This is the visible half of an 84 mm mecanum wheel for a toy car. It closes the wheel and carries the outer ends of nine roller pins.

Datum: the wheel's middle plane is z = 0, and z points outward along the axle (mm).

- The pins are 2 mm across and 46 mm long. Their middles lie at radius 34, 40° apart, and they stand at 45° to the axle. Seen from outside, their outer ends lean counter-clockwise.
- The pins already stand in the other half, so all nine must enter at once.
- Roller bodies end 19 mm from the pin's middle, and must spin freely. They are 16 mm across in the middle, 12.4 mm at 16.5 mm from it, and 9.4 mm at their ends.
- The other half meets this one at z = 0. It has three 2.9 mm screw holes at radius 19.5, each with a recess about 5.2 mm across and 1.2 mm deep. They are 120° apart, each at the same angle round the axle as the middle of a pin.
- A wheel screw with a 5.6 mm head goes in through the centre.
- A landing can put 120 N on one roller.
- 200,000 a year.

Nine slanted pins must find their seats in one straight push. I therefore make each seat a slot that is open toward the other half, with a flared mouth. The slot is 2.1 mm wide for the 2 mm pin and holds 3.7 mm of it. Because the slots open along the axle, the ABS moulding also leaves its tool without slides.

The outer face is folded into nine teeth, each with a slope square to its pin. The seats start 19.3 mm from the pin's middle, which leaves the roller 0.3 mm. The folded face and its teeth have 1.4 mm walls, or 1.0 mm under the shallow triangle on each tooth; the barrel's wall grows from 1.0 mm at its open edge to 1.5 mm. When the floor meets a roller near its end, nearly all of the 120 N comes to one seat, so a 1.2 mm rib ties each tooth back to the central barrel.

Three bosses take 2.6 mm tapping screws from the other half. They stand 1.2 mm proud and locate in its recesses, so the screws don't have to centre the hub.

A five-spoked disc closes the front, with a hole of about 6.7 mm that lets the wheel screw through. Left solid, its spokes and rim would be up to 4.3 mm thick, three times the teeth's walls, and the pin seats up to 4.7 mm behind the teeth's slopes; with screw bosses solid above z = 12, all would leave sink marks on the visible face. I therefore core the disc from behind: its front is 1.8 mm thick, with 1.4 mm walls round the windows, and the spokes' grooves are shallow enough to leave 1.0 mm under them. The bosses' pilot holes run on to z = 18.8, which leaves 1.1 to 2.2 mm over them. Each pin's slot goes on to 2 mm from the face, or 1.1 mm from the bevel at the tooth's tip, except over the pin's last 1.5 mm, where its roof locates the pin. The cheeks beside the slot, about 3 mm thick, stay, because they carry the 120 N; a faint mark may remain over them, over the screw bosses, and where the nine ribs pass under the disc's lip.

The part in CadQuery (millimetres):

```python
"""Outer hub A."""

import cadquery as cq
from math import cos, radians, sin, sqrt, tan

THIN = 1.4
DRAFT = 1
SLIGHT = tan(radians(0.65))  # a slight draft, as a slope
PILOT = 2.05
BOSS_D = 5.4
SIDES = (1, -1)
UP = (0, 0, 1)
WHEEL_R = 42
ROLLERS, ROLLER_R, ROLLER_SLANT = 9, 8, 45
ROLLER_ORBIT = WHEEL_R - ROLLER_R
PIN_D = 2
ROLLER_PIN = 46
SEAT_WALL, PIN_ROOF = 2, 1.5  # left between a pin's slot and the face, and the length of pin that has a roof
HUB_FACE, TOOTH_SEAT, TOOTH_FACE, TOOTH_R, TOOTH_TIP = 20, 19.3, 24, 3.8, 37
VALLEY_ROOT, VALLEY_END, TOOTH_HEEL = (22.4, 13.9), (23.2, 19.8), (35, 8.2)
TOOTH_RECESS = ((26.8, 4.2), (32.2, 11.2), (24.8, 11.6))
TOOTH_RIB, RIB_T = ((19.6, 10.6, 8), (31.6, 17, 13.4)), 1.2  # the lower edge of a rib from the barrel to each pin's seat
DISC_R, DISC_FACE, SPOKES = 25.5, 21.5, 5
DISC_FRONT = ((3.4, 19.4), (5, 19.6), (19.6, 21), (21.2, 21), (21.6, 20.4), (22.4, 20.4), (22.9, DISC_FACE), (24.4, DISC_FACE), (DISC_R, HUB_FACE - 0.6))
DISC_BACK = ((22.2, 18.8), (22.2, 17.9), (19.6, 17.6), (12, 16), (3.3, 16))
SPOKE_WINDOW = ((19.2, 0), (16.6, 6.6), (5.6, 1.7))
SPOKE_GROOVES = ((7, 13.5, -0.55, 0.55, 19.6), (15, 19.5, 0.9, 1.9, 20.2), (15, 19.5, -1.9, -0.9, 20.2))  # from, to, both edges, floor
DISC_CORE = ((0, 15), (0, 17.6), (3, 17.6), (19.6, 19.2), (21.3, 19.2), (21.4, 15))  # 1.8 under the disc's front
LIP_CORE, RIB_ANGLE = ((23.1, 18), (24.3, 18), (24.1, 19.7), (23.2, 19.7)), 28.4  # outside the barrel, where the teeth's ribs cross it
BARREL_R = 23
HUB_SCREW_R = 19.5
HUB_SCREWS = 3
SPIGOT = 1.2


def both_sides(half):
    """A whole outline from its left half."""
    return [*half, *((x, -y) for x, y in reversed(half) if y)]


def polyhedron(outlines):
    """A solid from the outlines of its flat faces."""
    faces = [cq.Face.makeFromWires(cq.Wire.makePolygon(points, close=True)) for points in outlines]
    return cq.Workplane(obj=cq.Solid.makeSolid(cq.Shell.makeShell(faces)))


def faceted(a, b):
    """A ruled loft with flat faces through two outlines whose edges are parallel."""
    return polyhedron([a, b, *((a[k - 1], a[k], b[k], b[k - 1]) for k in range(len(a)))])


def block(x0, x1, y0, y1, z0, z1):
    """A drafted block, narrowing from z0 to z1."""
    return (
        cq.Workplane("XY", origin=((x0 + x1) / 2, (y0 + y1) / 2, z0))
        .rect(x1 - x0, y1 - y0)
        .extrude(z1 - z0, taper=DRAFT)
    )


def post(x, d, z0, z1, taper):
    """A round boss or hole of diameter d at z0, narrowing toward z1; it widens if taper is negative."""
    end = d / 2 - (z1 - z0) * tan(radians(taper))
    return cq.Workplane(obj=cq.Solid.makeCone(d / 2, end, z1 - z0, cq.Vector(x, 0, z0), cq.Vector(*UP)))


def hole(d, z0, z1):
    return cq.Workplane("XY", origin=(0, 0, z0)).circle(d / 2).extrude(z1 - z0)


def pilot(x, d, z0, z1):
    """A screw's pilot hole from z0, with a lead-in and draft."""
    return [post(x, d + 0.08, z0 - 0.2, z1, 0.65), post(x, d + 1, z0 - 0.2, z0 + 0.4, 45)]


def turned(profile):
    """A body of revolution about z from (radius, z) corners."""
    return cq.Workplane("XZ").polyline(list(profile)).close().revolve(360, (0, 0, 0), (0, 1, 0))


def ring_of(count, *parts):
    return cq.Workplane("XY").newObject(
        [part.val().rotate((0, 0, 0), UP, 360 * k / count) for k in range(count) for part in parts]
    )


# the middle of a roller in its wheel, with z along its pin
ROLLER_PLANE = cq.Plane(
    origin=(ROLLER_ORBIT, 0, 0),
    xDir=(1, 0, 0),
    normal=(0, sin(radians(ROLLER_SLANT)), cos(radians(ROLLER_SLANT))),
)


def next_tooth(point, step=1):
    x, y = point
    angle = radians(step * 360 / ROLLERS)
    return x * cos(angle) - y * sin(angle), x * sin(angle) + y * cos(angle)


def hub_form(depth):
    """All that lies this far under the hub's folded face: nine flats with a valley between each two."""
    top = cq.Vector(*VALLEY_ROOT, HUB_FACE)
    drop = VALLEY_END[1] - VALLEY_ROOT[1]
    rays = [cq.Vector(*next_tooth(TOOTH_HEEL), HUB_FACE) - top, cq.Vector(*VALLEY_END, HUB_FACE - drop) - top]
    root = top + cq.Vector(-0.8 * depth, 0, -depth * sqrt(2))
    heel, end = [root + ray * (1 if depth else 2.6) for ray in rays]
    out = cq.Vector(36, 0, 0)
    rim = [root, heel, heel + out, end + out, root + out]
    lid = [cq.Vector(p.x, p.y, HUB_FACE + 10) for p in rim]
    valley = polyhedron([
        (root, end, heel),
        (root, root + out, end + out, end),
        (end, end + out, heel + out, heel),
        lid,
        *((rim[k - 1], rim[k], lid[k], lid[k - 1]) for k in range(len(rim))),
    ])
    form = turned([
        (0, -6),
        (TOOTH_TIP + 10, -6),
        (TOOTH_TIP + 10, HUB_FACE - 10 - depth * sqrt(2)),
        (TOOTH_TIP - depth * 0.4, HUB_FACE - depth),
        (0, HUB_FACE - depth),
    ])
    return form.cut(ring_of(ROLLERS, valley))


def tooth_boss():
    """The round seat for a roller pin's end, blended up into the folded face."""
    width = 2 * TOOTH_R + 0.6
    below = (
        cq.Workplane(ROLLER_PLANE)
        .workplane(offset=TOOTH_SEAT + 0.05)
        .moveTo(0, -9.7)
        .rect(18, 20.6)
        .extrude(32 - TOOTH_SEAT - 0.05)
    )
    seat = (
        cq.Workplane(ROLLER_PLANE)
        .workplane(offset=TOOTH_SEAT)
        .circle(TOOTH_R)
        .extrude(TOOTH_FACE - 0.5 - TOOTH_SEAT)
    )
    return (
        cq.Workplane("XY", origin=(ROLLER_ORBIT, 15, HUB_FACE + 1))
        .slot2D(2.4 + width, width, 90)
        .extrude(-12, taper=DRAFT)
        .intersect(below)
        .union(seat)
    )


def pin_pocket():
    """Open toward the wheel's other half, with a flared mouth that finds the pin's free end. Short of the pin's end it goes on toward the face, to core the seat."""
    half, end = PIN_D / 2 + 0.05, ROLLER_PIN / 2 + 0.15
    seat, face, top = TOOTH_SEAT - 0.1, TOOTH_FACE - SEAT_WALL, (HUB_FACE - SEAT_WALL) * sqrt(2)
    corners = [(-half, TOOTH_SEAT - 2), (-half, seat), (seat - top, seat), (face - top, face), (-half - 0.55, face), (-half, ROLLER_PIN / 2 - PIN_ROOF),
               (-half, end), (half - 0.15, end), (half + 7.6, end - 7.55)]

    def width(y, z):
        return half - 0.01 + (y + half + end - z) / sqrt(2) * SLIGHT

    slot = faceted(*([ROLLER_PLANE.toWorldCoords((s * width(y, z), y, z)) for y, z in corners] for s in SIDES))
    flare = [(half, TOOTH_SEAT - 2), (6, TOOTH_SEAT - 2), (6, end + half - 6.2), (half, end - 0.2)]
    mouth = faceted(*([ROLLER_PLANE.toWorldCoords((s * (0.8 + (y - half) * 0.28), y, z)) for y, z in flare] for s in SIDES))
    return [slot, mouth]


def rib(a, b, top):
    """A drafted rib from the height top to its free edge between two points."""
    across = (cq.Vector(*b) - cq.Vector(*a)).cross(cq.Vector(*UP)).normalized()
    corners = [(a, a[2]), (b, b[2]), (b, top), (a, top)]
    return faceted(*(
        [cq.Vector(x, y, z) + across * (s * (RIB_T / 2 + (z - edge) * SLIGHT)) for (x, y, edge), z in corners]
        for s in SIDES
    ))


def hub_shell():
    """Folded face, ribbed teeth and barrel."""
    tooth = [next_tooth(VALLEY_END, -1), TOOTH_HEEL, (ROLLER_ORBIT + 2.8, 12.6), (ROLLER_ORBIT + 2.5, 17), (ROLLER_ORBIT - 1, 19.3)]
    star = [next_tooth(p, k) for k in range(ROLLERS) for p in tooth]
    barrel = turned([(BARREL_R - 0.2, 0), (BARREL_R + 0.05, HUB_FACE - 1), (BARREL_R - 1.45, HUB_FACE - 1), (BARREL_R - 1.2, 0)])
    recess = (
        cq.Workplane("XY", origin=(0, 0, HUB_FACE + 0.1))
        .polyline(list(TOOTH_RECESS))
        .close()
        .extrude(-0.5, taper=20)
    )
    return (
        cq.Workplane("XY", origin=(0, 0, 5))
        .polyline(star)
        .close()
        .extrude(HUB_FACE)
        .cut(hub_form(THIN))
        .union(ring_of(ROLLERS, tooth_boss(), rib(*TOOTH_RIB, HUB_FACE - 1)))
        .intersect(hub_form(0))
        .cut(hole(2 * BARREL_R - 2, 0, HUB_FACE - THIN))
        .union(barrel)
        .cut(ring_of(ROLLERS, recess))
    )


def spoke_window(grow=0):
    """A window with its sloping sill; grow adds the wall round it."""
    window = cq.Workplane("XY", origin=(0, 0, DISC_FACE + 1)).polyline(both_sides(SPOKE_WINDOW)).close()
    if grow:
        window = window.offset2D(grow, "intersection")
    sill = (
        cq.Workplane("XZ")
        .polyline([(x, z - grow) for x, z in ((13, 10), (13, 17.3), (21, 21), (21, 10))])
        .close()
        .extrude(9, both=True)
    )
    return window.extrude(13 - DISC_FACE - 1, taper=3).cut(sill)


def disc_core():
    """The hollows behind the disc: between the walls of its windows, and under its lip between the teeth's ribs."""
    rib_gap = block(22, 26, -1, 1, HUB_FACE, 17).rotate((0, 0, 0), UP, RIB_ANGLE)
    return (
        turned(DISC_CORE)
        .cut(ring_of(SPOKES, spoke_window(THIN)))
        .union(turned(LIP_CORE))
        .cut(ring_of(ROLLERS, rib_gap))
    )


def make_outer_hub_a():
    grooves = [
        block(*plan, DISC_FACE + 1, floor).rotate((0, 0, 0), UP, 180 / SPOKES)
        for *plan, floor in SPOKE_GROOVES
    ]
    return (
        hub_shell()
        .cut(ring_of(ROLLERS, *pin_pocket()))
        .cut(hole(2 * 22.6, HUB_FACE - 0.8, HUB_FACE + 1))
        .cut(hole(40, 17, HUB_FACE))
        .union(turned(DISC_FRONT + DISC_BACK))
        .cut(disc_core())
        .union(ring_of(HUB_SCREWS, post(HUB_SCREW_R, BOSS_D - 0.4, -SPIGOT, 19.6, -0.6)))  # the windows trim their tops
        .cut(ring_of(SPOKES, spoke_window()))
        .cut(ring_of(SPOKES, *grooves))
        .cut(ring_of(HUB_SCREWS, *pilot(HUB_SCREW_R, PILOT, -SPIGOT, 18.8)))  # far past the screws, to core the bosses
    )


result = make_outer_hub_a()
```
